Needed: the outer bearing plate of a gearbox that turns two rice agitators. It faces a steel frame plate across a 27 mm gap. Coordinates are x forward and z up from the machine's datum.

- Two output shafts at (−102, 414) and (−32.5, 360.6) run in flanged bearings of 19 mm outside diameter, with the flanges on the plate's outer face.
- An idler at (−102, 342) has the same bearing, flange on the inner face.
- Worst load, with the drive at its torque limit and one agitator jammed: up to about 200 N on any of the three bearings.
- Five M5 standoffs end at (−150, 385), (−108, 457), (−48, 425), (14, 335) and (−62, 309).
- The motor's pinion, 39 across its teeth, turns at (−154, 328) and should stay reachable.
- Two stick-on cable clips need flat ground outside.
- The deck above leaves room up to z 472.
- Mass counts; 1,000 a year.

The loads are small: 200 N on a 19 mm seat in 3 mm plate is 200 / (19 × 3) = 3.5 MPa. Aluminium is ample and weighs a third of steel, so I cut the plate flat from 3 mm 6061-T6 by laser. There are no bends.

A laser edge is not round enough for a bearing, so the three seats are reamed. Each has a lead-in on the side from which its flanged bearing is pressed: outside for the two outputs, inside for the idler.

The outline follows the shafts and the five standoffs, with rounded corners. At the rear it is cut back on a slant that passes the pinion's teeth by about 4.5 mm, so the pinion stays in the open with the plate fitted. The standoff holes are 5.2 mm, which lets the bearing seats find their line before the screws are tightened. Beside the seats enough flat face is left for both clips.

The part in FreeCAD (millimetres):

```python
"""Agitator plate."""

import math
import FreeCAD as App
import Part
from FreeCAD import Vector

PLATE = 3.04
BOX = 30  # a gearbox, from the outer face of its first plate to the inner face of its second
LEAD_IN = 0.4
SEAT_GRIP = 0.01
FRAME_Y = 95
COARSE = 1.5
WHEEL_TEETH = 48
AGITATOR_IDLER = (-102, 342)
AGITATOR_POSTS = [(-150, 385), (-108, 457), (-48, 425), (14, 335), (-62, 309)]


def polar(origin, radius, angle):
    return origin[0] + radius * math.cos(math.radians(angle)), origin[1] + radius * math.sin(math.radians(angle))


WHEEL_GAP = COARSE * WHEEL_TEETH
AGITATORS = [polar(AGITATOR_IDLER, WHEEL_GAP, way) for way in (90, 15)]


def outline(y, *points):
    """A polygon in (x, z) at y; the third number rounds that corner."""
    corners = [Vector(x, y, z) for x, z, r in points]
    arcs = []
    for i, corner in enumerate(corners):
        r = points[i][2]
        back = (corners[i - 1] - corner).normalize()
        ahead = (corners[(i + 1) % len(corners)] - corner).normalize()
        half = back.getAngle(ahead) / 2
        setback = r / math.tan(half)
        middle = (back + ahead).normalize() * (r / math.sin(half) - r)
        arcs.append((corner + back * setback, corner + middle, corner + ahead * setback))
    edges = []
    for i, arc in enumerate(arcs):
        edges.append(Part.Arc(*arc).toShape())
        edges.append(Part.LineSegment(arc[2], arcs[(i + 1) % len(arcs)][0]).toShape())
    return Part.Face(Part.Wire(edges))


def holes(shape, y, points, d):
    for x, z in points:
        shape = shape.cut(Part.makeCylinder(d / 2, PLATE + 2, Vector(x, y + 1, z), Vector(0, -1, 0)))
    return shape


def seats(shape, y, points, d, inward):
    """Bearing seats, with a lead-in at the face that lies at y."""
    radius = (d - SEAT_GRIP) / 2
    mouth = d / 2 + LEAD_IN
    for x, z in points:
        at = Vector(x, y, z)
        shape = shape.cut(Part.makeCylinder(radius, PLATE + 2, at - inward, inward))
        shape = shape.cut(Part.makeCone(mouth, radius, mouth - radius, at, inward))
    return shape


face = FRAME_Y + BOX + PLATE
plate = outline(face, (-162, 386, 8), (-122, 322, 15), (-66, 299, 8), (-54, 304, 8), (-46, 324, 10), (24, 326, 8), (22, 344, 8), (-42, 433, 8), (-104, 465.5, 8), (-115, 465.5, 6)).extrude(Vector(0, -PLATE, 0))
plate = seats(plate, face, AGITATORS, 19, Vector(0, -1, 0))
plate = seats(plate, FRAME_Y + BOX, [AGITATOR_IDLER], 19, Vector(0, 1, 0))
plate = holes(plate, face, AGITATOR_POSTS, 5.2)

result = plate
Part.show(result)
```
